- Outer half of a toy robot's right thigh cover. It only covers the leg's mechanism, and follows the walk by swinging 11° each way.
- Datum: the hip axis, where it crosses the leg's upright seam plane.
- It hangs on a fixed tongue, 7 mm thick across the seam, with a 5 mm hole on the axis. Recesses leave 4 mm of thickness round the hole. The tongue reaches 6.3 mm forward, 10.4 mm up and 5.6 mm down.
- Knee: the shin has a fork with a 4.1 mm upright slot, 6.3 to 8.3 mm from the seam, 6 mm behind the axis and 39.5 mm below it. It guides this cover.
- The torso's side wall is 14.3 mm outward from the seam; its underside is 11.3 mm up.
- A skirt, in one piece with the tongue, hangs under the torso inside the cover's top. It stands out to 14.3 mm from the seam, runs from 15 to 49.3 mm behind the axis, and reaches down to 0.5 mm above it.
- The shin's collar stands in the lower end, out to 18.8 mm.
- The hanging arm passes 25.9 mm out.
- No gap at the torso may open to 5 mm.
- No screw shows from outside. 100,000 a year.

When the leg swings, the rear of the cover rises past the torso's underside, so this half must pass beside the torso and not under it. A ledge along its top reaches in to 15.2 mm from the seam. That clears the torso's wall by 0.9 mm, and no finger fits between. When the rear sinks instead, the ledge drops about 10 mm below the torso's underside, and the skirt beside it shuts that gap.

It is an ABS moulding, 1.8 mm thick and 21.5 mm deep, parted on the seam. The hip pivot is part of it: a peg, 4.7 mm at the tip, that passes through the tongue's hole and ends 5 mm beyond the seam, where the other half can support it. A 7.6 mm boss round its root stands in the tongue's recess with 0.2 mm to spare. A notch in front, 6.5 mm to this side of the seam, lets the tongue through.

The knee pin is 3.8 mm at its tip and slides in the fork's 4.1 mm slot. Two 5.2 mm posts take screws from the inner side. The lower end is opened to 19.3 mm for the shin's collar.

The part in build123d (millimetres):

```python
"""Right thigh outer. The origin is on the floor under the leg's seam, and the hip axis lies at y = -27, z = 123.
The front is -y, and the outside of this half is -x: it is drawn as the left one and mirrored."""

import math
from functools import cache, partial
from build123d import *

WALL, RIB = 1.8, 1.1
DRAFT, PIN_DRAFT = 1, 0.6
LAP, LAP_PLAY, REVEAL = 1.2, 0.1, 0.3  # the lip of a seam, its play, and the line that it leaves outside
PILOT = 2.1
POST_D = 5.2
PIVOT_D = 5
LEG_HALF = 21.5
THIGH, THIGH_TOP = [(-31.4, 141), (-35.3, 113, 6), (-28.8, 76.5, 3.2), (23.5, 78.7, 3.2), (27.5, 141)], 132.8  # y, z, radius; open at the top
THIGH_LEDGE, THIGH_OPENING = 15.2, (-29, 25)  # a ledge reaches in to the torso's side; y of the opening
COVER_EDGE, THIGH_BEVEL = 2.4, 4.6
NOTCH_X, NOTCH_Z = 6.5, 116.5
HIP, HIP_BOSS, KNEE, KNEE_PIN, KNEE_LUG = (-27, 123), 7.6, (-21, 83.5), 4, (6.3, 8.3)
HIP_TONGUE_X = 3.5
THIGH_SCREWS = [(-22, 98), (19.3, 108)]
SHIN_COLLAR_X, SHIN_COLLAR = 18.8, [(-15, 72.8), (20.6, 72.8), (20.6, 85, 1), (-15, 80.5, 1)]


def outline(corners, inset=0):
    """A polygon of corners (u, v) or (u, v, radius), drawn smaller all round by inset."""
    points = [Vector(*c[:2]) for c in corners]
    sense = math.copysign(1, sum(a.cross(b).Z for a, b in zip(points, points[1:] + points[:1])))
    moved, radii = [], []
    for k, corner in enumerate(corners):
        a, b = (points[k] - points[k - 1]).normalized(), (points[(k + 1) % len(points)] - points[k]).normalized()
        moved.append(points[k] + Vector(0, 0, sense).cross(a + b) * (inset / (1 + a.dot(b))))
        radii.append(max(corner[2] - inset * math.copysign(1, a.cross(b).Z * sense), 0.8) if corner[2:] else 0)
    with BuildSketch() as sketch:
        Polygon(*moved[:: int(sense)], align=None)
        for point, radius in zip(moved, radii):
            if radius:
                fillet(sketch.vertices().sort_by_distance(point)[0], radius)
    return sketch.sketch.face()


def oblong(u0, u1, v0, v1, radius=None):
    return outline([(u, v, radius) if radius else (u, v) for u, v in ((u0, v0), (u1, v0), (u1, v1), (u0, v1))])


def across(axis, at):
    """The plane square to an axis; its sketch has the other two axes, in their order."""
    return {"x": Plane.YZ.offset(at), "y": Plane.XZ.offset(-at), "z": Plane.XY.offset(at)}[axis]


def spot(axis, at, uv):
    return across(axis, at).from_local_coords(uv)


def prism(face, axis, root, tip, draft=0, edge=0):
    """A sketch drawn along an axis from root to tip, narrowing by the draft, with the edge of its tip rounded."""
    with BuildPart() as solid:
        extrude(face, abs(tip - root), taper=draft)
        if edge:
            fillet(max(solid.faces(), key=lambda f: abs(f.center().Z)).edges(), edge)
        if (solid.part.center().Z < 0) != ((tip < root) != (axis == "y")):
            mirror(about=Plane.XY, mode=Mode.REPLACE)
    return across(axis, root) * solid.part


def peg(d, axis, root, tip, uv=(0, 0), draft=PIN_DRAFT, lead=0):
    """A round peg or core pin, d at its tip and thicker toward its root, with a lead-in chamfer."""
    start, length = spot(axis, root, uv), abs(tip - root)
    foot = d / 2 + length * math.tan(math.radians(draft))
    end = [(d / 2, length - lead), (d / 2 - lead, length)] if lead else [(d / 2, length)]
    return Plane(start, z_dir=spot(axis, tip, uv) - start) * lathe([(0, 0), (foot, 0), *end, (0, length)])


def socket(d, axis, mouth, floor, uv=(0, 0)):
    """A cored hole, d at its mouth and narrower toward its floor."""
    return peg(d - 2 * abs(floor - mouth) * math.tan(math.radians(PIN_DRAFT)), axis, mouth, floor, uv)


def half_space(axis, at, side):
    return prism(oblong(-400, 400, -400, 400), axis, at, at + side * 400)


def lathe(points):
    """A solid of revolution about z from its section (radius, z)."""
    with BuildPart() as solid:
        with BuildSketch(Plane.XZ):
            add(outline(points))
        revolve(axis=Axis.Z)
    return solid.part


def rib(u0, u1, v0, v1, axis, root, tip):
    """A rib along the pull, of the given section at its tip."""
    grow = abs(tip - root) * math.tan(math.radians(PIN_DRAFT))
    return prism(oblong(min(u0, u1) - grow, max(u0, u1) + grow, v0 - grow, v1 + grow), axis, root, tip, PIN_DRAFT)


def seam_plug(body, axis, to):
    """A body's face in the plane of its seam, drawn out along the axis."""
    faces = body.faces().filter_by(across(axis, 0)).filter_by(lambda f: abs(across(axis, 0).to_local_coords(f.center()).Z) < 0.01)
    with BuildPart() as plug:
        extrude(faces, abs(to), dir=spot(axis, to, (0, 0)))
    return plug.part


def seam_lip(body, axis, side):
    return seam_plug(body(WALL / 2 + LAP_PLAY), axis, -side * LAP) - seam_plug(body(WALL), axis, -side * 2 * LAP)


def half_shell(body, axis, side, lip):
    """A hollow half on one side of a seam, with the lip or with the rebate that takes it. body(inset) is its outside, drawn smaller."""
    with BuildPart() as shell:
        add(body(0))
        add(body(WALL), mode=Mode.SUBTRACT)
        if lip:
            add(seam_lip(body, axis, side))
        else:
            add(seam_plug(body(WALL / 2), axis, side * LAP), mode=Mode.SUBTRACT)
            add(half_space(axis, side * REVEAL, -side), mode=Mode.SUBTRACT)
    return shell.part


def post(axis, root, meet, uv):
    """A screw post from a wall to the plane where it meets a well."""
    return peg(POST_D, axis, root, meet, uv, lead=0.3)


def pilot(axis, floor, meet, uv):
    """The cored hole in a post, with a lead-in."""
    way = math.copysign(1, meet - floor)
    return socket(PILOT, axis, meet, floor, uv) + peg(PILOT - 0.1, axis, meet + way * 0.1, meet - way * 0.4, uv, draft=40)


@cache
def thigh_body(side, inset=0):
    front = min(c[0] for c in THIGH)
    with BuildPart() as body:
        add(prism(outline(THIGH, inset), "x", 0, side * (LEG_HALF - inset), DRAFT, max(COVER_EDGE - inset, 0.4)))
        corner = LEG_HALF - THIGH_BEVEL - inset * math.sqrt(2)
        add(prism(outline([(side * (corner - 2), front - 2), (side * (corner + 12), front - 2), (side * (corner + 12), front + 12)]), "z", 70, 150), mode=Mode.SUBTRACT)
        add(rib(-50, 50, THIGH_TOP - inset, 160, "x", side * 30, 0), mode=Mode.SUBTRACT)
        if not inset:
            fillet(body.faces().sort_by(Axis.Z)[-1].edges().filter_by(lambda edge: abs(edge.center().X) > 1), 0.9)
    return body.part


COVER_ROOT = LEG_HALF - WALL + 0.4  # bosses start inside the side wall
THIGH_MEET = -1


def thigh_notches(side):
    """For the hip tongue, for the shin's collar and knee lugs, and at the top for links and skirt."""
    (front, rear), wide = THIGH_OPENING, THIGH_LEDGE if side > 0 else LEG_HALF - WALL - 0.3
    opening = [(-side * 2, front - 0.2), (side * (wide - 6), front), (side * wide, front + 6), (side * wide, rear - 0.4), (-side * 2, rear)]
    return [rib(-40, HIP[0] - 2, NOTCH_Z + 0.1, THIGH_TOP + 3, "x", -side * 2, side * NOTCH_X), rib(KNEE[0] - 5.5, SHIN_COLLAR[1][0] + 0.7, 72, 81.5, "x", -side * 2, side * (SHIN_COLLAR_X + 0.5)),
            prism(outline(opening), "z", THIGH_TOP - 3, THIGH_TOP + 3)]


def thigh_half(side):
    with BuildPart() as half:
        add(half_shell(partial(thigh_body, side), "x", side, lip=side > 0))
        add(thigh_notches(side), mode=Mode.SUBTRACT)
        add(rib(-40, HIP[0], NOTCH_Z - 2, NOTCH_Z + 1, "x", -side * 2, side * REVEAL / 2), mode=Mode.SUBTRACT)
        add(rib(-40, HIP[0] - 1, NOTCH_Z - RIB, NOTCH_Z, "x", side * COVER_ROOT, side * REVEAL / 2) & thigh_body(side, WALL / 3))  # sill of the notch
        add(peg(HIP_BOSS, "x", side * COVER_ROOT, side * (HIP_TONGUE_X - 1.3), HIP))
        add(peg(KNEE_PIN - 0.2, "x", side * COVER_ROOT, side * (KNEE_LUG[0] - 2), KNEE, lead=0.4))
    return half.part


@cache
def make_left_thigh_outer():
    with BuildPart() as half:
        add(thigh_half(1))
        add(peg(PIVOT_D - 0.3, "x", HIP_TONGUE_X, -HIP_TONGUE_X - 1.5, HIP, lead=0.4))
        add(socket(2.8, "x", -HIP_TONGUE_X - 1.5, LEG_HALF - WALL, HIP), mode=Mode.SUBTRACT)
        add([post("x", COVER_ROOT, THIGH_MEET, at) for at in THIGH_SCREWS])
        add([pilot("x", LEG_HALF - WALL, THIGH_MEET, at) for at in THIGH_SCREWS], mode=Mode.SUBTRACT)
    return half.part


piece = make_left_thigh_outer()

with BuildPart() as other:
    add(piece)
    mirror(about=Plane.YZ, mode=Mode.REPLACE)

result = other.part
```
